We need a toothed wheel for each end of a webbing spool, 400,000 a year. One pawl turns the spool by it and another holds it against the strap.

All radii are from the spool's axis. The spool is two half-round bars, 25 mm across together, with their flats 4 mm apart and the flats' corners rounded 1.5 mm. They must turn with the wheel. There is 5.36 mm of room along the axis, between a fixed wall and a moving arm.

The pawls are flat plates that slide in almost radially. The holding pawl's tip comes in to 21 mm and the drive pawl's to 21.6 mm. When parked, the drive pawl's tip is at 26.3 mm and the wheel must spin past it.

The handle drives from about 23° to 125° and should give three clicks. Both wheels must stay in step, even if one is fitted half a turn round. Each carries 195 N m at rated load. Expect rain and mud.

At 195 N m, with contact around 22.6 mm radius, a tooth takes 195 / 0.0226 = 8.6 kN. That calls for hard steel: 42CrMo4, 4.76 mm thick, blanked in a progressive die, hardened to 48 HRC, plated and baked. The thickness leaves 0.6 mm of play in the stack.

Twelve teeth give 30° clicks, three to a stroke. The count is even, so half a turn changes nothing. The driving faces are radial and the backs slope, so that the pawls ride over them. With its tips rounded, the wheel reaches 25.2 mm, 1.1 mm inside the parked pawl. The flat face runs out to 24.2 mm, so the drive pawl catches about 2.5 mm of it.

Two D holes key the spool bars with 0.15 mm of play all round. The web left between them is 3.7 mm, too thin to pierce safely, so it is pierced wider and the flats are shaved. About 7 mm of ring remains under the teeth.

CAD program (FreeCAD, mm):

```python
"""Ratchet wheel."""

from math import asin, cos, degrees, hypot, radians, sin, sqrt

import FreeCAD as App
import Part
from FreeCAD import Vector

WHEEL_T = 4.76
SPOOL_D = 25
SPOOL_SLOT = 4
SPOOL_EDGE_R = 1.5
KEY_PLAY = 0.15
SPOOL_ANGLE = 45
TEETH, ROOT_R, TIP_R, FLANK_R = 12, 19.6, 25.6, 24.3
TOOTH = [(ROOT_R, 0, 1.6), (TIP_R, 0, 1), (24.5, 10.5, 8), (20.8, 21, 1.5)]  # corners from the steep face on: radius, angle, rounding
CLICK = 360 / TEETH
SLANT = 12.5
HOLD_OFFSET = 1.2
HELD_FLANK = 180 - SLANT - degrees(asin(HOLD_OFFSET / FLANK_R))  # the tooth that bears on the holding pawl


def polar(radius, angle):
    return Vector(radius * cos(radians(angle)), radius * sin(radians(angle)), 0)


def upright_edges(body):
    return [e for e in body.Edges if e.BoundBox.ZLength > WHEEL_T / 2]


def edges_at(body, radius):
    """The upright edges at a distance from the wheel's axis."""
    return [e for e in upright_edges(body) if abs(hypot(e.CenterOfMass.x, e.CenterOfMass.y) - radius) < 1e-3]


def spool_section(grow=0, slot=SPOOL_SLOT):
    radius = SPOOL_D / 2 + grow
    y = slot / 2 - grow
    x = sqrt(radius**2 - y**2)
    left, right = Vector(-x, y, 0), Vector(x, y, 0)
    arc = Part.Arc(left, Vector(0, radius, 0), right).toShape()
    chord = Part.LineSegment(right, left).toShape()
    section = Part.Face(Part.Wire([arc, chord])).extrude(Vector(0, 0, WHEEL_T))
    return section.makeFillet(SPOOL_EDGE_R + grow, upright_edges(section))


corners = [polar(r, HELD_FLANK - SPOOL_ANGLE + n * CLICK + a) for n in range(TEETH) for r, a, _ in TOOTH]
wheel = Part.Face(Part.makePolygon(corners + corners[:1])).extrude(Vector(0, 0, WHEEL_T))
for r, _, rounding in TOOTH:
    wheel = wheel.makeFillet(rounding, edges_at(wheel, r))

key = spool_section(KEY_PLAY)
wheel = wheel.cut(key).cut(key.rotated(Vector(0, 0, 0), Vector(0, 0, 1), 180))

result = wheel
Part.show(result)
```
